A welding torch hangs in a spring-loaded collision mount that must tilt up to 5° any way when the torch hits something. Spatter must not get into the gap. Design the closure.

Measured down from the upper edge of its seat:
- fixed housing: 54 mm diameter from 0 to 13 mm, tapering to 48 mm at 19 mm
- tilting holder: 38 mm diameter from 25 to 38 mm, then 28 mm to 73 mm
- torch neck in an insulating sleeve, 15.2 mm diameter, from 73 mm on

The holder carries the welding current; the housing is insulated from it and must stay so. The tilt's centre lies 29 mm above the datum. The closure is pushed up over the neck, has no access for tools, and must not hold the mount off its rest position. It sees spatter, heat and ozone. 800 a year.

The lower end moves sideways by about (29 + 75) × tan 5° = 9 mm, so this has to be soft. Chloroprene suits it: it resists ozone and does not carry on burning after a spark. It must be ordered as an electrically insulating compound, because the boot touches both the live holder and the housing, and a high share of carbon black makes rubber conduct.

It grips by stretch alone. The mouth is 51.2 mm for the 54 mm housing, the lower bore 26.6 mm for the 28 mm holder, and the end hole 14.4 mm for the 15.2 mm sleeve, each about 5 % tight.

Between those seats the inside stays at 44 mm or more around the 38 mm part of the holder, then narrows in a cone. Grooves between ribs on the outside leave about 3 mm of wall to flex, while the ribs take the spatter. The thinnest radial wall, at the top of the cone, is 2.5 mm.

It is compression moulded. The inside only narrows downward, so the mandrel leaves through the mouth; the ribs need a mould split along the axis.

The part in build123d (millimetres):

```python
"""Boot."""

import math
from collections import namedtuple
from build123d import *

X, Y, Z = Vector(1, 0, 0), Vector(0, 1, 0), Vector(0, 0, 1)
CUT = Mode.SUBTRACT
Seat = namedtuple("Seat", "name at out d high fit back", defaults=(False, 0))  # at: middle of its floor; back: the bore through which it is cut from behind
Flat = namedtuple("Flat", "name level out outline high")  # a milled face or window


def plane(axis, level):
    """The sketch plane across an axis; its coordinates are (y, z), (x, z) or (x, y)."""
    return Plane.YZ.offset(level) if axis.X else Plane.XZ.offset(-level) if axis.Y else Plane.XY.offset(level)


def corners(*points):
    """An outline from corners (u, v, radius), anticlockwise. An outline is the list of circles that it wraps; hollow ones have a negative radius."""
    wraps = []
    for before, (u, v, r), after in zip(points[-1:] + points[:-1], points, points[1:] + points[:1]):
        a, b = (Vector(u, v) - Vector(before[:2])).normalized(), (Vector(after[:2]) - Vector(u, v)).normalized()
        r = math.copysign(r, a.cross(b).Z)
        centre = Vector(u, v) + Z.cross(a + b) * (r / (1 + a.dot(b)))
        wraps.append((centre.X, centre.Y, r))
    return wraps


def grown(outline, by):
    return [(u, v, r + by) for u, v, r in outline]


PITCH = {2.5: 0.45, 3: 0.5, 4: 0.7, 5: 0.8, 6: 1, 8: 1.25, 10: 1.5}
LEAD_IN = 0.5
DRILL_POINT = 140
BOOT_INSIDE = [(25.6, 0), (25.6, -19), (23, -24), (22, -40), (13.3, -54), (13.3, -73), (7.2, -73), (7.2, -75)]  # stretched on by 5 %
BOOT_OUTSIDE = [(16, -75, 1.5), (16.5, -56), (19, -54, 1), (18.5, -50), (21.5, -48, 1), (24.5, -40), (29, -37.5, 0.6), (25.5, -34), (25.5, -32), (29.5, -29.5, 0.6), (26, -27), (26, -24), (29.5, -21, 1.5), (29.5, 0)]


def arcs(outline):
    """The arcs (start, end, centre, signed radius) of an outline; straight lines join them."""
    normals = []
    for (u0, v0, r0), (u1, v1, r1) in zip(outline, outline[1:] + outline[:1]):
        angle = math.atan2(v1 - v0, u1 - u0) - math.acos((r0 - r1) / math.hypot(u1 - u0, v1 - v0))
        normals.append(Vector(math.cos(angle), math.sin(angle)))
    return [(Vector(u, v) + a * r, Vector(u, v) + b * r, Vector(u, v), r) for (u, v, r), a, b in zip(outline, normals[-1:] + normals[:-1], normals)]


def sketch(outline):
    if len(outline) == 1:
        return Face(Wire.make_circle(outline[0][2], Plane(outline[0][:2])))
    edges, bends = [], arcs(outline)
    for (start, end, centre, r), following in zip(bends, bends[1:] + bends[:1]):
        if r:
            edges.append(Edge.make_tangent_arc(start, Z.cross(start - centre) / r, end))
        edges.append(Edge.make_line(end, following[0]))
    return Face(Wire(edges))


def prism(outline, axis, start, end, draft=0, edge=0, to=None):
    """An outline drawn out along an axis; it narrows by the draft, or to a second outline, and its far rim has the radius edge."""
    first = plane(axis, start) * sketch(outline)
    if draft or to:
        last = plane(axis, end) * sketch(to or grown(outline, -abs(end - start) * math.tan(math.radians(draft))))
        solid = Solid.make_loft([first.outer_wire(), last.outer_wire()], ruled=True)
    else:
        solid = Solid.extrude(first, plane(axis, end).origin - plane(axis, start).origin)
    return solid.fillet(edge, [e for e in solid.edges() if abs(plane(axis, end).to_local_coords(e @ 0.5).Z) < 1e-4]) if edge else solid


def frame(at, z, x=None):
    x = x or (Z if z.X and z.Y else Y if z.X else X)
    return Plane(at, x_dir=x, z_dir=z).location


def revolved(profile, at=(0, 0, 0), axis=Z):
    """A profile of corners (radius, height[, fillet]) turned about an axis."""
    section = Plane.XZ * sketch(corners(*[(*p, 0)[:3] for p in profile]))
    return frame(at, axis) * Solid.revolve(section, 360, Axis.Z)


def turn(profile, at=(0, 0, 0), axis=Z, mode=Mode.ADD):
    add(revolved(profile, at, axis), mode=mode)


def point_length(d):
    return d / 2 / math.tan(math.radians(DRILL_POINT / 2))


def drilled(holes):
    """The drill's diameter and its depth at full diameter."""
    if holes.kind == "tap":
        pitch = holes.pitch or PITCH[holes.d]
        return round(holes.d - pitch + 0.01, 1), holes.depth + (3.5 if holes.through else 2) * pitch
    return (holes.d - (0.5 if holes.d > 13 else 0.2), holes.depth + 1) if holes.kind == "ream" else (holes.d, holes.depth + 0.15 * holes.through)


def removed(cut):
    """The solids that a machined feature takes away."""
    if isinstance(cut, Flat):
        return [prism(cut.outline, cut.out, cut.level, cut.level + cut.high * sum(cut.out))]
    r = cut.d / 2
    if isinstance(cut, Seat):
        mouth = [(r, cut.high - LEAD_IN), (r + LEAD_IN, cut.high), (r + LEAD_IN, cut.high + 0.2), (0, cut.high + 0.2)] if cut.fit and cut.d > 20 else [(r, cut.high), (0, cut.high)]
        return [revolved([(0, 0), (r, 0), *mouth], cut.at, cut.out)]
    d, depth = drilled(cut)
    full = depth - 1.5 * (cut.pitch or PITCH[cut.d]) if cut.kind == "tap" and cut.through else cut.depth
    profile = [(0, -depth - point_length(d)), (d / 2, -depth)] + ([(d / 2, -full), (r, -full)] if d < cut.d else [])
    profile += [(r, 0), (cut.head[0] / 2, 0), (cut.head[0] / 2, cut.head[1]), (0, cut.head[1])] if cut.head else [(r, 0.2), (0, 0.2)]
    return [revolved(profile, at, cut.out) for at in cut.at]


def machine(*cuts):
    if cuts:
        add([solid for cut in cuts for solid in removed(cut)], mode=CUT)


def turned_piece(profile, *cuts):
    with BuildPart() as piece:
        turn(profile)
        machine(*cuts)
    return piece.part


result = turned_piece(BOOT_INSIDE + BOOT_OUTSIDE)
```
